Design the cover over a cable's entry on a servo motor. It shields the wires and takes pull, push and twist from the cable.
Datum: centre of the footprint on the motor's flat face, x toward the cable's exit.
- Three bare M3 threads, 5.5 mm deep, at (-11, 7), (11, 7) and (11, -7).
- Cable: 7 mm, along x, axis 5 mm above the face.
- Crimped on its sheath is a ferrule: flange 12 mm wide, 8.6 mm high and 1 mm thick, with its outer side at x = 5.8 mm; barrel 7.6 mm across, reaching inward to x = 0.8 mm.
- A 1 mm rubber gasket lies under the cover and must end up 0.8 mm thick. Its collar round the cable has a 4.4 mm radius and fills x = 6.3 to 15.5 mm.
- Wires come up inside it.
- The cover must be earthed.
- Splashes and oil; 20,000 a year.

The cable's forces go into the ferrule, so the box is built round it. Its flange lies between a thick end wall and two ribs, with about 0.5 mm of play. The ribs stand 8.6 mm apart at their roots: the 7.6 mm barrel passes, the 12 mm flange does not. Ceiling and motor face stop the flange from turning.

Ribs, pockets and holes in one small metal part suit die casting. At 20,000 a year A380 is cast to size with no machining. The box is 31 x 24 x 11.2 mm with 2 mm walls and 1.5° of outside draft.

Three feet, 4.8 mm across, stand 0.8 mm below the rim. They stop the gasket at its right thickness and take the screws' force. The screws earth the box through their bare threads. The cable tunnel has a 4.2 mm radius and squeezes the collar by 0.2 mm. The corner without a screw stays open for wires. Cored recesses sink the screw heads.

CAD program (build123d, mm):

```python
"""Lead box. z = 0 is its rim, 0.8 mm above the motor's face, on which the feet stand."""

from math import radians, tan
from build123d import *

CLEAR = {2: 2.3, 3: 3.4, 4: 4.5, 5: 5.5}  # clearance holes, by thread
BOX_L, BOX_W, BOX_H, BOX_WALL = 31, 24, 11.2, 2
BOX_X = 11
BOX_Y = 7
BOX_SCREWS = [(-BOX_X, BOX_Y), (BOX_X, BOX_Y), (BOX_X, -BOX_Y)]
SINK_D, SINK_DEPTH = 6.4, 2.6
BOX_FOOT_D = 4.8  # feet that take the screws' force past the gasket
GASKET_FITTED = 0.8
CABLE_H = 5
GROMMET_R = 4.4
GROMMET_SQUEEZE = 0.2
CLAMP_X = 6.3
STOP_T = 1
STOP_D = 7.6
STOP_X = 5.8
STOP_RIB_T, STOP_RIB_H, STOP_PLAY = 1.8, 5, 0.5


def lean(height, angle):
    return height * tan(radians(angle))


def outline(*corners, plane=Plane.XY):
    """A closed outline; a third number rounds that corner."""
    with BuildSketch(plane) as sketch:
        with BuildLine():
            Polyline([c[:2] for c in corners], close=True)
        make_face()
        for c in corners:
            if len(c) == 3:
                fillet(sketch.vertices().sort_by_distance((*c[:2], 0))[0], c[2])
    return sketch.sketch


def drafted(sketch, height, angle, edge=0):
    """A level sketch pulled along z; a positive angle narrows it on the way, and edge rounds its top."""
    foot = Plane.XY.offset(sketch.bounding_box().min.Z)
    with BuildPart() as prism:
        extrude(sketch, height, dir=(0, 0, 1))
        draft(prism.faces() - prism.faces().filter_by(Axis.Z), foot, angle if height > 0 else -angle)
        if edge:
            fillet(prism.edges().group_by(Axis.Z)[-1], edge)
    return prism.part


def box_room(wall):
    """What a lead box and its gasket leave free for the wires."""
    x, y, boss = wall - BOX_L / 2, BOX_W / 2 - wall, SINK_D / 2 + 1.4
    return outline((x, -y, 1.5), (CLAMP_X, -y, 1.5), (CLAMP_X, y, 1.5), (boss - BOX_X, y, 1), (boss - BOX_X, BOX_Y - boss, 4), (x, BOX_Y - boss, 1))


def grommet_outline(r, height, foot=0):
    """The arch in which the cable is clamped."""
    with BuildSketch(Plane.YZ) as sketch:
        with BuildLine():
            side = lean(height - foot, 1.5)
            Polyline((-r, height), (-r - side, foot), (r + side, foot), (r, height))
            ThreePointArc((r, height), (0, height + r), (-r, height))
        make_face()
    return sketch.sketch


with BuildPart() as box:
    with BuildSketch(mode=Mode.PRIVATE) as foot:
        RectangleRounded(BOX_L, BOX_W, 1.2)
    add(drafted(foot.sketch, BOX_H, 1.5, 0.5))
    add(drafted(box_room(BOX_WALL), BOX_H - BOX_WALL, 3, 0.6), mode=Mode.SUBTRACT)
    extrude(grommet_outline(GROMMET_R - GROMMET_SQUEEZE, CABLE_H - GASKET_FITTED), BOX_L, dir=(1, 0, 0), mode=Mode.SUBTRACT)
    # Ribs behind the cable stop's flange
    with BuildSketch(Plane.XY.offset(BOX_H - BOX_WALL), mode=Mode.PRIVATE) as root:
        with Locations((STOP_X - STOP_T - STOP_PLAY, STOP_D / 2 + STOP_PLAY)):
            Rectangle(STOP_RIB_T, (BOX_W - BOX_WALL - STOP_D) / 2 - STOP_PLAY, align=(Align.MAX, Align.MIN))
    rib = drafted(root.sketch, -STOP_RIB_H, 3)
    add([rib, rib.mirror(Plane.XZ)])
    seat = BOX_H - SINK_DEPTH
    with Locations(*BOX_SCREWS):
        Cone(BOX_FOOT_D / 2 - 0.03, BOX_FOOT_D / 2, GASKET_FITTED, align=(Align.CENTER, Align.CENTER, Align.MAX))
        with Locations((0, 0, seat)):
            Cone(CLEAR[3] / 2, CLEAR[3] / 2 - 0.1, seat + GASKET_FITTED, align=(Align.CENTER, Align.CENTER, Align.MAX), mode=Mode.SUBTRACT)
            Cone(SINK_D / 2 - 0.1, SINK_D / 2 + 0.1, SINK_DEPTH, align=(Align.CENTER, Align.CENTER, Align.MIN), mode=Mode.SUBTRACT)

result = box.part
```
